A servo motor needs its back closed, its rear bearing held and its encoder carried, 20,000 times a year. Measure rearward from the joint with the motor's tube, bored 56 H6 and sealed by a 54 x 1 O-ring. Four M5 mounting screws, on a 70 mm circle at 45 degrees, must pass the corners. M3 screws reach 4 mm in at (26.5, 16.2) and each quarter turn; cap screws meet them from behind, over a gasket at 11 with a 51.4 mm hole. A floating 22 x 7 bearing starts at -1.5 and carries 115 N, with 1.81 mm of spring and spacer and an 11 mm coupling behind it. Potting, 29 to 51.2 mm across, tapers to 50.6 outside where it ends at 5.4, and the socket on it, 10.8 mm wide, reaches 9.1. The encoder has a 47 mm pilot from 28 to 32 and M2.5 screws at radius 20.6, at 90, 205 and 335 degrees. An outlet on top, at 29.7, has M2 screws at x ±7.15, 6.3 back; its 9.8 x 3.1 plug enters at 7.25. An earth pin (radius 20, 45 degrees) meets an M3 tag 10.5 mm away.

Bearing and encoder must share an axis, so one A380 casting holds both, with the pocket and the encoder's pilot turned to size. A separate encoder carrier would add another joint to that alignment.

The front is cored out round a bearing hub, to clear the potting and the socket on it. A 2.5 mm deck closes this room, with a 13 mm hole for the coupling. The pocket is 22 H7, so the outer ring can slide, and is deep enough for spring and spacer. Behind the deck a cup rises to 32 mm. It is 50.2 mm outside at the rim, which leaves 1.6 mm round the pilot and lets the gasket pass. Three bosses inside take the M2.5 threads, 6.5 mm deep.

The four M3 threads run right through, so tie and cap screws share them from opposite ends. On top I mill a flat with a 10.6 x 4.2 mm window for the plug. The earth screw has a boss 2 mm high on the deck, and the pin gets a 2.4 mm hole.

The model, in build123d:

```python
"""Rear bracket.

z = 0 is the joint with the tube, z runs rearward and y is up. A size that ends in _Z is counted from the motor's
mounting face, 45 mm ahead of the joint.
"""

import math
from build123d import *

FLANGE = 60
MOUNT_PCD = 70
MOUNT_XY = MOUNT_PCD / 2 * math.cos(math.radians(45))
TIE_X, TIE_Y = 26.5, 16.2  # the first tie screw; the others follow as a pinwheel
TIES = [(TIE_X, TIE_Y), (-TIE_Y, TIE_X), (-TIE_X, -TIE_Y), (TIE_Y, -TIE_X)]
LEAD_IN = 0.4
CORE_DRAFT = 3.5
REAR_Z = 45
GASKET_Z = 56
JOINT_OUTLINE = (29.7, 19.2)
REAR_OUTLINE = (30, 20.4)
PANEL_R = 1.2
REAR_SEAT_D = 56
SPIGOT_PLAY = 0.03
SPIGOT_L = 3.2
GROOVE_W = 1.3
GROOVE_DEPTH = 0.8
GROOVE_START = 0.7
REAR_ROOM_D, REAR_FLOOR_Z, REAR_WALL, REAR_HUB_D = 52.2, 54.7, 2.5, 27
DECK_Z = REAR_FLOOR_Z + REAR_WALL
REAR_BEARING = (8, 22, 7)
REAR_BEARING_Z = 43.5
SLIDE_PLAY = 0.02
REAR_SHAFT_HOLE = 13
WAVE_H = 1.2
SPACER_T = 0.61
WAVE_Z = REAR_BEARING_Z + REAR_BEARING[2]
POCKET_Z = WAVE_Z + WAVE_H + SPACER_T
SHEET = 0.5
LAMINATIONS = 52
CORE_Z = 15
CORE_L = SHEET * LAMINATIONS
GUARD_H = 7
RESIN_COVER = 0.8
RING_BOARD_T = 1.6
RING_BOARD_Z = CORE_Z + CORE_L + GUARD_H
RESIN_TOP_Z = RING_BOARD_Z + RING_BOARD_T + RESIN_COVER
STATOR_SOCKET = (10.8, 5.6, 3.7)
STATOR_PLUG_Z = RESIN_TOP_Z + STATOR_SOCKET[2] / 2
EARTH_PIN_R = 20
EARTH_PIN_TURN = 45
EARTH_WAY_D = 2.4
EARTH_BOSS_D = 6
EARTH_BOSS_H = 2
EARTH_TURN = 105
TAG_EYE = 10.5
MOUNT_OD, MOUNT_ID, MOUNT_BOSS_D, MOUNT_THREAD_L = 50.2, 45.9, 5.4, 6.5
HOUSING_D = 47
HOUSING_T = 4
HOUSING_Z = 77
ENCODER_SCREW_R = 20.6
HOUSING_SCREWS = (90, 205, 335)  # uneven, so the encoder goes on one way only
GASKET_ID = 51.4
POWER_SEAT = 29.7
POWER_SCREW_Y = 6.3
OUTLET_SCREW_X = 7.15
OUTLET_THREAD_L = 4
POWER_WINDOW = (10.6, 4.2)
POWER_WINDOW_R = 1.2
OUTLET_DEPTH = 6


def tan(degrees):
    return math.tan(math.radians(degrees))


def polar(radius, degrees):
    return radius * math.cos(math.radians(degrees)), radius * math.sin(math.radians(degrees))


EARTH_PIN_AT = polar(EARTH_PIN_R, EARTH_PIN_TURN)
EARTH_AT = tuple(pin - reach for pin, reach in zip(EARTH_PIN_AT, polar(TAG_EYE, EARTH_TURN)))


def half_section(*corners):
    """What is revolved about z, from its corners as (diameter, z)."""
    with BuildSketch(Plane.XZ) as section:
        with BuildLine():
            Polyline(*[(d / 2, z) for d, z in corners], close=True)
        make_face()
    return section.sketch


def ring_section(outside, inside, z0, z1):
    return half_section((inside, z0), (outside, z0), (outside, z1), (inside, z1))


def body_outline(half, panel, z=0):
    """A square whose corners are fluted round the mounting screws."""
    with BuildSketch(Plane.XY.offset(z)) as outline:
        Rectangle(2 * half, 2 * half)
        with GridLocations(2 * panel + FLANGE, 2 * panel + FLANGE, 2, 2):
            RectangleRounded(FLANGE, FLANGE, MOUNT_XY - panel, mode=Mode.SUBTRACT)
        fillet([v for v in outline.vertices() if max(abs(v.X), abs(v.Y)) > half - 0.01], PANEL_R)
    return outline.sketch


def spigot_section(seat_d, room_d, z, way):
    """A bracket's spigot with its O-ring groove; it runs from the joint face at z toward way."""
    d, groove = seat_d - SPIGOT_PLAY, seat_d - 2 * GROOVE_DEPTH
    steps = [(room_d - 2, 0), (d, 0), (d, GROOVE_START), (groove, GROOVE_START), (groove, GROOVE_START + GROOVE_W), (d, GROOVE_START + GROOVE_W),
             (d, SPIGOT_L - LEAD_IN), (d - 2 * LEAD_IN, SPIGOT_L), (room_d - 2, SPIGOT_L)]
    return half_section(*[(across, z + way * along) for across, along in steps])


def rear_room():
    """The cored room for the potting and the socket on it, round the bearing hub."""
    floor, mouth, hub_end = REAR_FLOOR_Z - REAR_Z, -SPIGOT_L - 2, REAR_BEARING_Z - REAR_Z
    with BuildPart() as room:
        revolve(half_section((REAR_HUB_D + 2 * (floor - hub_end) * tan(CORE_DRAFT), floor), (REAR_ROOM_D - 2 * (floor + SPIGOT_L) * tan(CORE_DRAFT), floor),
                             (REAR_ROOM_D + 4 * tan(CORE_DRAFT), mouth), (REAR_HUB_D - 2 * (hub_end - mouth) * tan(CORE_DRAFT), mouth)), Axis.Z)
        fillet(room.edges().group_by(Axis.Z)[-1], 1.5)
    return room.part


def encoder_mount(stock=0):
    """The cup with three bosses on the back of the rear bracket; stock is what the casting has to spare on top."""
    root, deck, top = GASKET_Z - REAR_Z, DECK_Z - REAR_Z, HOUSING_Z - REAR_Z
    lean = 2 * tan(CORE_DRAFT - 1)
    with BuildPart() as mount:
        foot = MOUNT_ID - (top - deck) * lean
        revolve(half_section((0, root - 1), (GASKET_ID - 0.2, root - 1), (GASKET_ID - 0.2, root), (MOUNT_OD, top + stock),
                             (MOUNT_ID + stock * lean, top + stock), (foot, deck), (0, deck)), Axis.Z)
        fillet(mount.edges().filter_by(lambda edge: edge.geom_type == GeomType.CIRCLE and abs(edge.radius - foot / 2) < 0.01), 1)
        with BuildSketch(Plane.XY.offset(HOUSING_Z - HOUSING_T - REAR_Z + stock)):
            boss = MOUNT_BOSS_D / 2 - stock * lean / 2
            with Locations(*[Rot(0, 0, a) * Pos(ENCODER_SCREW_R, 0) for a in HOUSING_SCREWS]):
                Circle(boss)
                Rectangle(boss, 2 * boss, align=(Align.MIN, Align.CENTER))
        extrude(amount=GASKET_Z - HOUSING_Z + HOUSING_T - stock, taper=1 - CORE_DRAFT)
        with Locations((*EARTH_AT, deck)):
            Cone(EARTH_BOSS_D / 2 + 0.25, EARTH_BOSS_D / 2, EARTH_BOSS_H, align=(Align.CENTER, Align.CENTER, Align.MIN))
    return mount.part


length, hub_end, pocket = GASKET_Z - REAR_Z, REAR_BEARING_Z - REAR_Z, POCKET_Z - REAR_Z
seat, top, bore = HOUSING_Z - HOUSING_T - REAR_Z, HOUSING_Z - REAR_Z, REAR_BEARING[1] + SLIDE_PLAY
with BuildPart() as bracket:
    loft([body_outline(*JOINT_OUTLINE), body_outline(*REAR_OUTLINE, length)], ruled=True)
    revolve(spigot_section(REAR_SEAT_D, REAR_ROOM_D, 0, -1), Axis.Z)
    revolve(ring_section(REAR_HUB_D + 2, 0, hub_end, 0), Axis.Z)
    add(rear_room(), mode=Mode.SUBTRACT)
    add(encoder_mount())
    # Bearing pocket, and the pilot of the encoder
    revolve(half_section((0, hub_end), (bore + 2 * LEAD_IN, hub_end), (bore, hub_end + LEAD_IN), (bore, pocket), (REAR_SHAFT_HOLE, pocket),
                         (REAR_SHAFT_HOLE, DECK_Z - REAR_Z), (0, DECK_Z - REAR_Z)), Axis.Z, mode=Mode.SUBTRACT)
    revolve(half_section((0, seat), (HOUSING_D, seat), (HOUSING_D, top - LEAD_IN), (HOUSING_D + 2 * LEAD_IN, top), (0, top)), Axis.Z, mode=Mode.SUBTRACT)
    # M3 for the tie screws from the front and the cap screws from behind, M3 for the earth, M2.5 for the encoder
    with Locations(*TIES, EARTH_AT):
        Hole(3 / 2)
    with Locations(*[(*polar(ENCODER_SCREW_R, a), seat) for a in HOUSING_SCREWS]):
        Hole(2.5 / 2, MOUNT_THREAD_L)
    with Locations(EARTH_PIN_AT):
        Hole(EARTH_WAY_D / 2)
    # Seat of the power outlet, with the window for the stator's plug and two blind M2
    outlet_seat = Plane((0, POWER_SEAT, 0), x_dir=(-1, 0, 0), z_dir=(0, 1, 0))
    with BuildSketch(outlet_seat):
        Rectangle(FLANGE, 2 * length)
    extrude(amount=1, mode=Mode.SUBTRACT)
    with BuildSketch(outlet_seat):
        with Locations((0, STATOR_PLUG_Z - REAR_Z)):
            RectangleRounded(*POWER_WINDOW, POWER_WINDOW_R)
    extrude(amount=-OUTLET_DEPTH, mode=Mode.SUBTRACT)
    with BuildSketch(outlet_seat):
        with Locations((-OUTLET_SCREW_X, POWER_SCREW_Y), (OUTLET_SCREW_X, POWER_SCREW_Y)):
            Circle(2 / 2)
    extrude(amount=-OUTLET_THREAD_L, mode=Mode.SUBTRACT)

result = bracket.part
```
